- Keeps a strapped-down battery from creeping on the top of a camera quadcopter.
- Datum: aircraft centre, nose toward −y.
- Below: a flat metal plate, 30 mm wide at its waist. Its middle is pierced by windows up to 9 mm either side of the centre line. The pad is fixed to it for good.
- Above: a 370 g battery, 40 mm wide, from y = −72 to 81. Pilots slide it forward to trim the balance, over two screw heads 1.65 mm high at (±16, −79).
- At full lift the battery presses down with 38 N.
- Mass matters.
- 1,000 a year.

Grip is the whole job, so the pad is rubber, die-cut from flat sheet and glued to the plate.

The screw heads set the thickness. At 2.5 mm the battery rides 0.85 mm above them and can slide forward without catching.

The pad is 25 mm wide, which keeps it inside the plate's waist, and runs from y = −68 to 80, so it supports nearly the full length of the battery. Three slots of 38 by 14 mm take out about 40% of the rubber, some 4 g. What remains is a strip 5.5 mm wide along each side, lying mostly on solid metal outside the plate's windows, with 8 mm bridges across between the slots. The bridges keep the piece in shape while it is being stuck down. The corners have a 4 mm radius, so they are less likely to peel when the battery slides.

The model, in FreeCAD:

```python
"""Battery pad."""

import FreeCAD as App
import Part
from FreeCAD import Vector

PAD_T, PAD_W, PAD_FROM, PAD_TO, PAD_R = 2.5, 25, -68, 80, 4  # the pack clears the nose screws when it is slid forward to trim
PAD_SLOT, PAD_SLOTS = (38, 14), (-37, 9, 55)


def slot(y):
    r = PAD_SLOT[1] / 2
    h = PAD_SLOT[0] / 2 - r
    a, b = Vector(r, y - h, 0), Vector(r, y + h, 0)
    c, d = Vector(-r, y + h, 0), Vector(-r, y - h, 0)
    wire = Part.Wire([
        Part.LineSegment(a, b).toShape(),
        Part.Arc(b, Vector(0, y + h + r, 0), c).toShape(),
        Part.LineSegment(c, d).toShape(),
        Part.Arc(d, Vector(0, y - h - r, 0), a).toShape(),
    ])
    return Part.Face(wire).extrude(Vector(0, 0, PAD_T))


pad = Part.makeBox(PAD_W, PAD_TO - PAD_FROM, PAD_T, Vector(-PAD_W / 2, PAD_FROM, 0))
corners = [e for e in pad.Edges if abs(e.CenterOfMass.z - PAD_T / 2) < 1e-6]
pad = pad.makeFillet(PAD_R, corners)
for y in PAD_SLOTS:
    pad = pad.cut(slot(y))

result = pad
Part.show(result)
```
